Design the outer end of a digit for a child's prosthetic hand, closed by a cord and opened by an elastic. Datum: its hinge axis; x toward the tip, z toward the back.

- It straddles a link's tongue, 5.4 mm wide and 6.5 in radius, and bends 90 degrees. The link's waist keeps 6.9 mm from the axis.
- Straight, it must stop on two ridges of the link at x = −4, from z = 5.6 to 7.5.
- The hinge pin is 11.6 mm long and 5 mm thick, with a flat 2.3 mm from its axis, facing the tip. Its 5.4 × 5.2 × 1.4 mm head, 5.2 mm along x, is flush with that flat and must not turn. Two barbs, 1.2 mm long, spring out at its far end, toward the back and underside; each needs a catch 2.3 mm from the axis. Nothing may stand proud.
- The 0.9 mm cord arrives at z = −4.8, the 1 mm elastic at z = 4.3. Both are tied here and must be reachable.
- There is no further joint, yet the tip must curl toward the thumb.
- 25 N backward at x = 37.5.
- Length ahead of the axis: 50 mm at most. Sixty a year.

With no joint beyond this one, the curl is built in: the back turns down by about 33 degrees at x = 24.8 and runs into a round pad of 6 mm radius. The piece ends at x = 43.5.

The fork is 11.6 mm wide, as long as its pin, with a 6 mm slot and 2.8 mm cheeks. One cheek has a recess that holds the pin's head. The other has the catches and a recess for the barbs. Wings on the cheeks meet the link's ridges. The knock presses them with 25 × 37.5/6.5 = 144 N.

In a pocket underneath, the cord passes over a round-edged guide, which holds it near the hinge, and is tied to a 2.8 mm square bar. The elastic runs through a tunnel and is tied round a 3 × 1.8 mm bar between two windows in the back, where the knot can be reached.

The back is flat up to its bend, so the piece prints on it in PLA, with support under the sloping end.

CAD program (build123d, mm):

```python
"""Fingertip."""

import math
from collections import namedtuple
from build123d import *

LOBE_R = 6.5  # the link's tongue and this fork
SLOT_W = 6
SWING_GAP = 0.4  # round each lobe
Pin = namedtuple("Pin", "d flat sides prong_l prong_t prong_h slit barb bevel", defaults=[0])  # flat: from the axis; sides: those with a prong; barb: beyond its catch
PIN_D = 5
FINGER_PIN = Pin(PIN_D, 2.3, (1, -1), 8.6, 1, 3, 0.6, 0.4)  # cord and knocks act along the digit, on both ends of the core
BEVEL_L, BEVEL_LEAD = 2.5, 0.6  # only for a pin with a bevelled core; this one has none
BARB_L = 1.2
END_PLAY = 0.2
CATCH_L = 1.7
BARB_OUT = 0.2  # beyond the shank, so that a barb passes the running bores untouched and springs only at its catch
ON_EDGE = Rot(0, -90, 0)  # the flat faces along the digit, and the first prong its back
FIT = 0.15  # a side, round heads and slides
LEAD_IN = 0.3
FINGER_W, TIP_W = 11.6, 8.6
BACK_Z = 7.5
WING_X = 4  # the fork's wings, behind the middle hinge
BEND_X = 24.8  # the fingertip's fixed last joint
PAD_X, PAD_Z, PAD_R = 37.5, -8, 6  # its round end
PAD_SWELL = 12  # degrees by which the round runs on underneath, into a hollow neck
WINDOW_W, WINDOW_FLOOR, WINDOW_BAR = 5.4, 2, 1.8
EDGE_R = 2
WINDOWS = ((10.6, 16.2), (19.2, 21.4))
TIE_BAR_X, TIE_BAR_Z, TIE_BAR_D = 16.5, -4.8, 2.8  # takes the closing cord
TIP_TUNNEL_Z = 4
TUNNEL_D = 2
GROOVE_W = 2.2
CORD_GUIDE = (7.1, 9.8)
CORD_FLOOR = 1.3
FINGER_HEAD, FINGER_PIN_HEAD = 1.4, (5.4, 5.2)  # the pin's head: thickness and face


def polar(radius, degrees, centre=(0, 0)):
    return centre[0] + radius * math.cos(math.radians(degrees)), centre[1] + radius * math.sin(math.radians(degrees))


def box(x0, x1, y0, y1, z0, z1):
    return Solid.make_box(abs(x1 - x0), abs(y1 - y0), abs(z1 - z0), Plane((min(x0, x1), min(y0, y1), min(z0, z1))))


def rod(a, b, d):
    way = Vector(b) - Vector(a)
    return Solid.make_cylinder(d / 2, way.length, Plane(a, z_dir=way))


def pin_neck(pin):
    """From a pin's axis to a prong's outside, just behind the barb."""
    return pin.d / 2 + BARB_OUT - pin.barb - FIT


def pin_blank(length, head, face, pin, play=0):
    """A pin from its head's face to -Y, before it is slit. With play it is the pin's seat: the head keeps it from turning, and each prong's taper leaves a catch."""
    r, neck, lead = pin.d / 2 + play, pin_neck(pin) + play, 0 if play else LEAD_IN
    shoulder, root = BARB_L - length, pin.prong_l - length
    rib_end = shoulder + BEVEL_L + BEVEL_LEAD
    ramp = rib_end if play and pin.bevel else root  # a seat with ribs stays clear of the prong up to its catch
    with BuildPart() as blank:
        with BuildSketch():
            Polygon(*dict.fromkeys([(0, 0), (0, -length), (r - lead, -length), (r, lead - length), (r, 0)]), align=None)
        revolve(axis=Axis.Y)
        split(bisect_by=Plane.XY.offset(-pin.flat - play))
        for side in pin.sides:
            with BuildSketch():
                Polygon(*((side * x, y) for x, y in ((r + 0.05, ramp), (neck, shoulder + CATCH_L), (neck, -length), (pin.d, -length), (pin.d, ramp))), align=None)
            extrude(amount=pin.d, both=True, mode=Mode.SUBTRACT)
        if pin.bevel:
            gap = pin.prong_h / 2 + 2 * play
            apex = r - pin.prong_t - pin.slit + pin.flat - pin.bevel  # where both bevels, at 45 degrees, would meet
            for up in (1, -1):
                for y, top in ((-length, apex), (shoulder + BEVEL_L, apex), (rib_end, apex + BEVEL_LEAD)):
                    with BuildSketch(Plane.XZ.offset(-y)):
                        Polygon(*((x, up * z) for x, z in ((top - gap, gap), (pin.d, gap), (pin.d, pin.d), (top - pin.d, pin.d))), align=None)
                loft(ruled=True, mode=Mode.SUBTRACT)
        add(box(-face[0] / 2 - play, face[0] / 2 + play, 3 if play else 0, -head, -pin.flat - play, face[1] - pin.flat + play))
    return blank.part


def fork_seat(width, head, face, pin):
    """What a fork of that width loses for its pin: the seat from +Y, and at -Y a recess in which the barbs can be pressed in."""
    half = width / 2
    return [Pos(0, half, 0) * pin_blank(width, head, face, pin, FIT), rod((0, -half - 3, 0), (0, BARB_L + END_PLAY - half, 0), pin.d + 2 * (BARB_OUT + 2 * FIT))]


def cord_bar(ends):
    """The section of a round-edged bar under the closing cord."""
    with BuildSketch() as bar:
        with Locations((sum(ends) / 2, CORD_FLOOR / 2 - LOBE_R)):
            SlotOverall(ends[1] - ends[0], CORD_FLOOR)
    return bar.sketch


clear, pad = LOBE_R + SWING_GAP, (PAD_X, PAD_Z)
taper = (FINGER_W - TIP_W) / 2 / (PAD_X + PAD_R)

def tangent_from(x, z, side):
    return math.degrees(math.atan2(z - PAD_Z, x - PAD_X) - side * math.acos(PAD_R / math.dist((x, z), pad)))

upper, lower = polar(PAD_R, tangent_from(BEND_X, BACK_Z, 1), pad), polar(PAD_R, tangent_from(BEND_X, -LOBE_R, -1) - PAD_SWELL, pad)
with BuildPart() as tip:
    with BuildSketch(Plane.XZ):
        with BuildLine():
            Polyline(upper, (BEND_X, BACK_Z), (-10, BACK_Z), (-10, -LOBE_R), (BEND_X, -LOBE_R))
            end = ThreePointArc(upper, polar(PAD_R, -35, pad), lower)
            TangentArc(lower, (BEND_X, -LOBE_R), tangent=end % 1)
        make_face()
    extrude(amount=FINGER_W, both=True)
    with BuildSketch():
        Polygon(*((x, side * (FINGER_W / 2 - taper * x)) for x, side in ((-12, 1), (-12, -1), (50, -1), (50, 1))), align=None)
    extrude(amount=20, both=True, mode=Mode.INTERSECT)
    flanks = tip.faces().sort_by(Axis.Y)
    fillet([e for f in (flanks[0], flanks[-1]) for e in f.edges() if e.center().X > -9], EDGE_R)
    # The fork: round cheeks, with a wing on each that meets the link's ridge
    with BuildSketch(Plane.XZ):
        Polygon((-12, 9), (-12, -9), (0, -9), (0, 0), (-WING_X, 0), (-WING_X, 9), align=None)
        Circle(LOBE_R, mode=Mode.SUBTRACT)
    extrude(amount=FINGER_W, both=True, mode=Mode.SUBTRACT)
    with BuildSketch(Plane.XZ):
        Polygon((-9, 9), (-9, -9), (clear, -9), (clear, 0), polar(clear, 45), (polar(clear, 45)[0], 9), align=None)
        Circle(clear)
    extrude(amount=SLOT_W / 2, both=True, mode=Mode.SUBTRACT)
    with Locations(ON_EDGE):
        add(fork_seat(FINGER_W, FINGER_HEAD, FINGER_PIN_HEAD, FINGER_PIN), mode=Mode.SUBTRACT)
    # The elastic passes a notch and a tunnel, and is tied round the bar between two windows.
    with BuildSketch(Plane.XY.offset(BACK_Z)):
        with Locations((LOBE_R - 1, 0)):
            SlotOverall(5.6, GROOVE_W + 0.4)
    extrude(amount=-BACK_Z - LOBE_R, mode=Mode.SUBTRACT)
    add(rod((0, 0, TIP_TUNNEL_Z), (WINDOWS[0][0] + 1, 0, TIP_TUNNEL_Z), TUNNEL_D + 0.4), mode=Mode.SUBTRACT)
    for x0, x1 in WINDOWS:
        add(box(x0, x1, -WINDOW_W / 2, WINDOW_W / 2, WINDOW_FLOOR, BACK_Z), mode=Mode.SUBTRACT)
    add(box(WINDOWS[0][1], WINDOWS[1][0], -WINDOW_W / 2, WINDOW_W / 2, WINDOW_FLOOR, BACK_Z - WINDOW_BAR), mode=Mode.SUBTRACT)
    # In the hollow underneath, the closing cord passes over a guide and is tied round a bar.
    with BuildSketch(Plane.XY.offset(-LOBE_R)):
        with Locations((TIE_BAR_X - 5, 0)):
            RectangleRounded(21, WINDOW_W, 1.5)
    extrude(amount=LOBE_R - 0.5, mode=Mode.SUBTRACT)
    with BuildSketch(Plane.XZ):
        with Locations((TIE_BAR_X, TIE_BAR_Z)):
            RectangleRounded(TIE_BAR_D, TIE_BAR_D, 0.5)
        add(cord_bar(CORD_GUIDE))
    extrude(amount=SLOT_W / 2, both=True)

result = tip.part
```
